This part is the pipe section of a removable-equipment port on a vacuum chamber; 1,500 are needed a year. Taking the back of the port's 304 stainless flange as zero, one end enters a flange socket 63.6 mm across and seats on its floor 6 mm inside, where the corner radius is 0.2 mm and the passage beyond is 60.2 mm across. The other end must lie 60 to 83 mm behind zero, leaving room for clamps, and butts against customers' 304 tube of 63.5 by 1.65 mm. Both joints are permanent, must be leak-tight at 1e-8 mbar and may leave no crevice towards the vacuum, while air presses on the outside at 1 bar and the port is baked at 150 °C. The shop's nearest stock tube is 65 by 3 mm.

Both neighbours are 304, so the tube is too: it can be fused to them without filler and expands with them in the bake. Its 63.5 mm outside leaves 0.1 mm of play in the socket, and its 60.2 mm bore runs flush with both passages.

I make it 76.5 mm long. With 6 mm in the socket, 70.5 mm stands behind the flange, so 10.5 mm can be trimmed if the chamber weld must be remade.

The stock is turned outside first, while the wall is still 2.25 mm thick, then bored with a collet backing it. The final 1.65 mm wall sees a hoop stress of only 0.1 × 31.75 / 1.65 = 1.9 MPa.

Both ends are square, and the bore's edges stay sharp, because a weld without filler can't bridge a gap. The only chamfer, 0.2 mm on the outer edge at the socket end, clears the socket's corner radius and lies on the air side.

The part in CadQuery (millimetres):

```python
"""Tube. The weld end, which meets the customer's tube, lies on z = 0 and the flange's back on z = 70.5. Edges that are fused without filler stay square."""

import cadquery as cq

LENGTH = 82.5  # sealing face to weld end
TUBE_D = 63.5
TUBE_WALL = 1.65
BORE_D = TUBE_D - 2 * TUBE_WALL
FLANGE_T = 12
SOCKET_DEPTH = 6  # the tube's end seats on the socket's floor
SOCKET_R = 0.2  # its corner
TUBE_CHAMFER = SOCKET_R  # clears that corner
FLANGE_Z = LENGTH - FLANGE_T
TUBE_LENGTH = FLANGE_Z + SOCKET_DEPTH

tube = (
    cq.Workplane("XY")
    .circle(TUBE_D / 2)
    .extrude(TUBE_LENGTH)
    .faces(">Z")
    .chamfer(TUBE_CHAMFER)
    .cut(cq.Workplane("XY").circle(BORE_D / 2).extrude(TUBE_LENGTH))
)

result = tube
```
